- Purpose: the visible front of a small tilting camera head. It hides the lens barrel's rim, leaves the view free, and gives the face some relief.
- Datum: centre of the head's flat front face; seen from ahead, x to the right, z up, distances ahead of the face positive.
- The face is 26.8 wide and 15.6 high, with rounded corners and slightly bowed sides.
- The lens barrel is 7 mm across, centred at x 3, and ends flush with the face. Its glass, 3.8 mm across, stands 0.5 ahead and should be protected from a table top.
- Two holes, 1.5 across, run through the face's 1.1 mm wall at x −8.5 and x 9.5, both at z 0.
- No fastener may show, and it must not fit upside down.
- The head swings down past the craft's nose; keep the part under 2.5 mm thick.
- Dry use, 0 to 35 °C. 50,000 a year.

A thin cosmetic plate on a small drone carries almost no load, so its look and its fit decide. I mould it in ABS, 1.6 mm thick, to the outline of the face, with the edge drawn in by 0.2 mm toward the front.

Two pins, 1.0 and 1.4 mm across and 1 mm long, locate it, and glue holds it, so nothing shows. The holes are unequal distances from the middle. Turned upside down, the pins miss them by 1 mm, but that alone isn't enough: pins and holes are both 18 mm apart, so with two equal pins a plate moved 1 mm sideways still lets both in, and solid plastic then lies on the glass. The pin at x −8.5 is therefore only 1.0 mm across, and I ask the head's designer to narrow its hole from 1.5 to 1.1 mm, which the 1.4 mm pin can't enter. Until that hole is narrowed, the plate can still go on upside down, and the thin pin has 0.25 mm of play all round, so the plate can also be glued on slightly askew.

The window is 5.2 x 4.2 mm: wider than the glass, but smaller than the 7 mm barrel, whose rim it covers. It opens outward at 5°.

Four steps of 0.1 mm run round the face, and a shallow ring surrounds the lens. Even at the bottom of these the plate stands 0.6 mm ahead of the glass. All of it draws straight off the mould, and the gate goes on the lower edge.

CAD program (CadQuery, mm):

```python
"""Faceplate. The origin is on the head's tilt axis, 16 mm behind the head's front face; ahead is -y."""

import math
import cadquery as cq

HEAD = [(0, 13.7, 9.6), (10.5, 13.5, 9.3), (16, 13.4, 7.8)]
FACE_T = 1.6
LENS_X = 3
LENS_RING_D = 7
LENS_WINDOW = (5.2, 4.2)
TERRACES, TERRACE_PITCH, TERRACE_STEP = 4, 0.9, 0.1
FACE_PINS = [(-8.5, 0, 1.0), (9.5, 0, 1.4)]  # x, z, diameter; the thin one's hole must be narrowed from 1.5 to 1.1, to bar the thick one from it


def tan(degrees):
    return math.tan(math.radians(degrees))


def across(y, x=0, z=0):
    """The plane of (x, z) at y."""
    return cq.Workplane("XZ", origin=(x, y, z))


def head_outline(y, half_w, half_h, depth=0):
    """A hexagon with rounded corners, moved inward by the depth."""
    lean = math.atan2(1.45, half_h)
    c, s = math.cos(lean), math.sin(lean)
    corner_r, side_r = 0.42 * half_h, 2 * half_h
    # Centres of the arcs, which stay put at any depth
    corner_x = half_w - 1.2 - corner_r * (1 - s) / c
    corner_z = half_h - corner_r
    side_x = half_w + 0.25 - side_r / c
    corner_r, side_r = corner_r - depth, side_r - depth

    top = corner_z + corner_r
    x1, z1 = corner_x + corner_r * c, corner_z + corner_r * s
    x2, z2 = side_x + side_r * c, side_r * s
    return (
        across(y)
        .moveTo(-corner_x, -top)
        .lineTo(corner_x, -top)
        .tangentArcPoint((x1, -z1), relative=False)
        .lineTo(x2, -z2)
        .tangentArcPoint((x2, z2), relative=False)
        .lineTo(x1, z1)
        .tangentArcPoint((corner_x, top), relative=False)
        .lineTo(-corner_x, top)
        .tangentArcPoint((-x1, z1), relative=False)
        .lineTo(-x2, z2)
        .tangentArcPoint((-x2, -z2), relative=False)
        .lineTo(-x1, -z1)
        .tangentArcPoint((-corner_x, -top), relative=False)
        .close()
        .val()
    )


back, w, h = -HEAD[2][0], *HEAD[2][1:]
front = back - FACE_T
plate = cq.Workplane(obj=cq.Solid.makeLoft([head_outline(back, w, h), head_outline(front, w, h, 0.2)], True))

# Shallow steps run round the face, and a ring round the lens
for k in range(1, TERRACES + 1):
    half_w, half_h = w - 0.4 - k * TERRACE_PITCH, h - 0.3 - k * TERRACE_PITCH * 0.6
    growth = (k * TERRACE_STEP + 0.1) * tan(15)
    plate = plate.cut(
        cq.Solid.makeLoft(
            [
                head_outline(front + k * TERRACE_STEP, half_w, half_h),
                head_outline(front - 0.1, half_w, half_h, -growth),
            ],
            True,
        )
    )
floor = front + TERRACES * TERRACE_STEP
plate = plate.cut(
    cq.Solid.makeCone(
        LENS_RING_D / 2,
        LENS_RING_D / 2 + tan(15),
        1,
        cq.Vector(LENS_X, floor + TERRACE_STEP, 0),
        cq.Vector(0, -1, 0),
    )
)

window_w, window_h = LENS_WINDOW
window_r = window_h / 2 - 0.3
growth = FACE_T * tan(5)
inner = cq.Sketch().rect(window_w, window_h).vertices().fillet(window_r)
outer = cq.Sketch().rect(window_w + 2 * growth, window_h + 2 * growth).vertices().fillet(window_r + growth)
plate = plate.cut(
    across(back, LENS_X)
    .placeSketch(inner, outer.moved(cq.Location(cq.Vector(0, 0, FACE_T))))
    .loft(ruled=True)
)

for x, z, d in FACE_PINS:
    plate = plate.union(across(back, x, z).circle(d / 2).extrude(-1))

result = plate
```
